Needed: a bracket that holds the end of a cable conduit at the side of a robot's arm, 400 a year.

- Datum: elbow axis; x along the arm, y left, z up.
- The arm has a milled vertical pad at y = −90, from about x = 173 to 263 and z = 112 to 134. M6 threads at x = 183 and 206, z = 123, are free for this part.
- The conduit's holder hangs from its foot. The foot's centre is at (210, −114, 92), and its face slopes 30° down and outward. In that plane the conduit points 50° outward from straight ahead.
- The holder has two M6 inserts, 28 mm apart, on a line square to the conduit. Its ball joint is 40 mm from the foot.
- Allow 100 N at the ball, any direction. The arm swings fast, so keep the part light.

Pad and foot differ by one angle only, so a single bend joins them. The piece is 4 mm S235, cut by laser, bent by 60° and zinc-plated. The bend gives the 30° slope. The 50° direction comes from where the two holder holes are cut, which costs nothing and cannot drift in the press brake.

The flange on the pad is 44 mm long and 28 mm high, with two 6.6 mm holes 23 mm apart. The shelf narrows outward to little more than the holder's foot needs, to save weight, and carries two more 6.6 mm holes on the holder's 28 mm spacing.

The ball hangs about 66 mm below the two pad screws, so 100 N square to the pad gives 6.6 N m there. Between and beside the holes 31 × 4 mm of sheet is left, which sees about 80 MPa and leaves room for shock.

The model, in FreeCAD:

```python
"""Arm bracket, drawn with its shelf flat and the shelf's underside on z = 0; x is the arm's.

AT_SHELF tilts it by 30 degrees about x and puts its origin at (0, -94, 103) from the elbow axis.
"""

import math

import FreeCAD as App
import Part
from FreeCAD import Vector

ELBOW = 150  # elbow axis up to the forearm's axis
PX = Vector(1, 0, 0)
PY = Vector(0, 1, 0)
PZ = Vector(0, 0, 1)
SIDES = (-1, 1)
CLEAR = {3: 3.4, 4: 4.5, 5: 5.5, 6: 6.6, 8: 9, 20: 22}  # ISO 273


def polar(radius, angle):
    return Vector(radius * math.cos(math.radians(angle)), radius * math.sin(math.radians(angle)), 0)


def outline(corners):
    """A polygon; a third number rounds that corner."""
    edges, ends = [], []
    for i, (u, v, *radius) in enumerate(corners):
        corner = Vector(u, v, 0)
        if not radius:
            ends.append((corner, corner))
            continue
        r = radius[0]
        before = (Vector(*corners[i - 1][:2]) - corner).normalize()
        after = (Vector(*corners[(i + 1) % len(corners)][:2]) - corner).normalize()
        half = before.getAngle(after) / 2
        start = corner + before * (r / math.tan(half))
        end = corner + after * (r / math.tan(half))
        middle = corner + (before + after).normalize() * (r / math.sin(half) - r)
        edges.append(Part.Arc(start, middle, end).toShape())
        ends.append((start, end))
    for i in range(len(ends)):
        edges.append(Part.LineSegment(ends[i - 1][1], ends[i][0]).toShape())
    return Part.Face(Part.Wire(Part.sortEdges(edges)[0]))


HOLDER_SCREWS = 28

SIDE_PAD, SIDE_PAD_Z, SIDE_PAD_XS = -90, ELBOW - 27, (183, 206, 227, 252)

BRACKET, BRACKET_BEND = 4, 4
ARM_BALL, ARM_BALL_TURN, SHELF_DIP, SHELF_Z = Vector(210, -23, 0), 50, 30, 110  # the holder's foot under the shelf of the arm's bracket; the shelf's slope, and the height of its bend
AT_SHELF = App.Placement(Vector(0, SIDE_PAD - BRACKET - BRACKET_BEND, SHELF_Z), App.Rotation(PX, SHELF_DIP)) * App.Placement(Vector(0, 0, -BRACKET - BRACKET_BEND), App.Rotation())
ARM_BRACKET = [(172, 0), (172, -14, 5), (198, -47, 5), (234, -17, 5), (226, -5, 3), (216, -5, 2), (216, 0)]


def flange_up(at, way, length, height, angle=90):
    """A bend and its flange, on an edge that starts at this point of the sheet's underside and runs along way; the height counts from the outer corner."""
    r, slope = BRACKET_BEND + BRACKET, math.tan(math.radians(angle / 2))
    tip = Vector(r * slope, 0, 0) + polar(height, angle)
    inner = tip + polar(BRACKET, angle + 90)
    corners = [(-1, 0), (r * slope, 0, r), (tip.x, tip.y), (inner.x, inner.y), (BRACKET_BEND * slope, BRACKET, BRACKET_BEND), (-1, BRACKET)]
    place = App.Placement(at, App.Rotation(PZ.cross(way), PZ, way, "ZXY"))
    return outline(corners).transformed(place.toMatrix()).extrude(way * length)


def arm_shelf():
    shelf = outline(ARM_BRACKET).extrude(PZ * BRACKET)
    turn = math.radians(ARM_BALL_TURN)
    across = Vector(math.sin(turn), math.cos(turn), 0)
    holes = [
        Part.makeCylinder(CLEAR[6] / 2, BRACKET + 2, ARM_BALL + across * (side * HOLDER_SCREWS / 2) - PZ, PZ)
        for side in SIDES
    ]
    return shelf.cut(holes)


def screw_holes():
    """Clearance holes through the flange, for the first two screws of the side pad."""
    way = App.Rotation(PX, -SHELF_DIP).multVec(PY)
    spots = [AT_SHELF.inverse().multVec(Vector(x, SIDE_PAD, SIDE_PAD_Z)) for x in SIDE_PAD_XS[:2]]
    return [Part.makeCylinder(CLEAR[6] / 2, BRACKET + 2, at + way, way * -1) for at in spots]


flange = flange_up(Vector(*ARM_BRACKET[0]), PX, ARM_BRACKET[-1][0] - ARM_BRACKET[0][0], 28, 90 - SHELF_DIP)
bracket = arm_shelf().fuse(flange).removeSplitter()
bracket = bracket.cut(screw_holes())

result = bracket
Part.show(result)
```
